Rubber bands on a toy turret are stretched from a release gear at the back to a fixed hook at the front. When the gear frees a band's rear end, the band must fly forward over the hook. Design the hook.

From the lower mounting axle, x forward and y up:
- Cross axles, 4.75 mm across with arms 1.84 mm thick, at (0, 0) and (0, 8). They turn and slide freely in the turret's sides, so the hook has to grip both.
- The release gear's axis is at (−80, 16). Bands leave its top about 27 mm up.
- Five bands, each in its own gap at the top of the gear, 3 N each, pulling backward. The foremost is freed first.
- The barrel's sides leave 8.1 mm between them.

A child loads the bands by hand. They mustn't slip off while stretched, and a loosed band mustn't catch. 5,000 a year, indoor use.

The bands pull level if the hook holds them as high as the gear's top, so the nose reaches 27.9 mm above the lower axle. Its seat is a notch 1.8 mm wide on the nose's front, 35° above its foremost point and about 26 mm up. High on the nose, a band leaves easily; the notch keeps it there while stretched. It's only 0.8 mm deep, though, and the bands lie across it one over another. The outer ones hold by friction: at 35° they need tan 35° = 0.70, which clean, dry rubber gives and dusty rubber may not. Try a sample with all five, dusty ones too, before the mould is cut. If any slips, set the notch lower: at 20° they need only tan 20° = 0.36. Hook the gear's rearmost gap first, so that the band freed first lies on top.

The back is a ramp that climbs forward at 20°. A loosed band coming from behind slides up it and over the top.

Two cross holes, 8 mm apart, grip the axles: each is 0.08 mm tight over one arm of the cross. The pull sits 18.3 mm above the upper one: 15 N × 18.3 mm = 275 N·mm, which gives roughly 5 MPa in a 7.8 mm wide arm. A pin hole above them continues the grid.

ABS, injection moulded, 7.9 mm thick to fit between the barrel's sides. A pocket in each face of the head leaves a 1.5 mm web, so the thick corner doesn't sink.

The model, in CadQuery:

```python
"""Hook beam. Hook 2 by 4, its corner at the origin, with two cross holes at the end of its long arm.
The bands lie in a notch high on its nose, and its back is a ramp that lifts a loosed band over the top.
The origin lies 24 mm above the lower axle; x points down the arm and y forward."""

import math
import cadquery as cq

GRID = 8
THICK, WIDE = 7.9, 7.8  # a beam, along and across its holes; the width leaves a rim that ABS fills
HOLE = 4.9
SINK = 0.85
RECESS, POCKET, TUBE_D, WEB = 5.9, 5.6, 6.9, 1.5  # a beam's sunk faces, and the pockets between its holes
DRAFT, FULL_DRAFT = 0.6, 1.2
SOCKET_D, SOCKET_FREE, SOCKET_ARM = 4.67, 4.85, 1.88  # a cross hole is 0.08 tight over one arm and free over the other, so its wall springs oval (9 to 18 MPa)
HOOK_RAMP, BAND_SEAT, BAND_SEAT_D = 20, 35, 1.8  # the slope of the hook's back; the bands' notch, in degrees above its nose, and its width


def polar(radius, degrees, start=(0, 0)):
    return (start[0] + radius * math.cos(math.radians(degrees)), start[1] + radius * math.sin(math.radians(degrees)))


def slope(height, degrees=DRAFT):
    return height * math.tan(math.radians(degrees))


def bore(diameter, spot=(0, 0)):
    """The upper half of a round hole, widening from z = 0."""
    return cq.Workplane("XY", origin=(*spot, 0)).circle(diameter / 2).extrude(THICK / 2, taper=-DRAFT)


def cross(across, arm, other):
    """The upper half of a cross hole, widening from z = 0; other: the size over the arm along y."""
    along_x = cq.Workplane("XY").rect(across + 1, arm).extrude(THICK / 2, taper=-DRAFT).intersect(bore(across))
    along_y = cq.Workplane("XY").rect(arm, other + 1).extrude(THICK / 2, taper=-DRAFT).intersect(bore(other))
    return along_x.union(along_y)


holes, nose, half = [(k * GRID, 0) for k in (1, 2, 3)], (0, GRID), WIDE / 2
length = holes[-1][0] - holes[0][0]
middle = (holes[0][0] + holes[-1][0]) / 2
crest = polar(half, 180 + HOOK_RAMP, nose)
heel = (crest[0] + slope(crest[1] + half, HOOK_RAMP), -half)
heel_cut = half / 2 * math.tan(math.radians((90 - HOOK_RAMP) / 2))  # from the heel's corner to the ends of its rounding

# the upper half of the beam, parted at z = 0
body = (
    cq.Workplane("XY")
    .moveTo(holes[-1][0], half)
    .lineTo(half, half)
    .lineTo(half, GRID)
    .threePointArc((0, GRID + half), crest)
    .lineTo(*polar(heel_cut, 90 + HOOK_RAMP, heel))
    .tangentArcPoint((heel[0] + heel_cut, -half), relative=False)
    .lineTo(holes[-1][0], -half)
    .threePointArc((holes[-1][0] + half, 0), (holes[-1][0], half))
    .close()
    .extrude(THICK / 2, taper=DRAFT)
    .cut(bore(BAND_SEAT_D, polar(half + 0.1, 90 + BAND_SEAT, nose)))
)

# the pocket in the hook
pocket = (
    cq.Sketch()
    .polygon([(1.2, -2.7), (3.9, -2.7), (3.9, 1.2), (2.7, 2.4), (2.7, 9.9), (0.2, 10.4), (-2.3, 6.9), (1.2, -2.7)])
    .vertices()
    .fillet(0.8)
)
body = body.cut(
    cq.Workplane("XY", origin=(0, 0, THICK / 2)).placeSketch(pocket).extrude((WEB - THICK) / 2, taper=FULL_DRAFT)
)

# the sunk face along the arm
body = body.cut(
    cq.Workplane("XY", origin=(middle, 0, THICK / 2))
    .slot2D(length + RECESS, RECESS)
    .extrude(-SINK, taper=FULL_DRAFT)
)

# the pockets between the holes, around their tubes
depth = (THICK - WEB) / 2 - SINK
tubes = (
    cq.Workplane("XY", origin=(0, 0, THICK / 2 - SINK))
    .pushPoints(holes)
    .circle(TUBE_D / 2)
    .extrude(-depth, taper=-FULL_DRAFT)
)
cores = (
    cq.Workplane("XY", origin=(middle, 0, THICK / 2 - SINK))
    .rect(length, POCKET)
    .extrude(-depth, taper=FULL_DRAFT)
    .cut(tubes)
)
body = body.cut(cores)

# the round hole and the cross holes
body = body.cut(bore(HOLE, holes[0]))
for x, y in holes[1:]:
    body = body.cut(cross(SOCKET_D, SOCKET_ARM, SOCKET_FREE).translate((x, y, 0)))

result = body.mirror("XY", union=True)
```
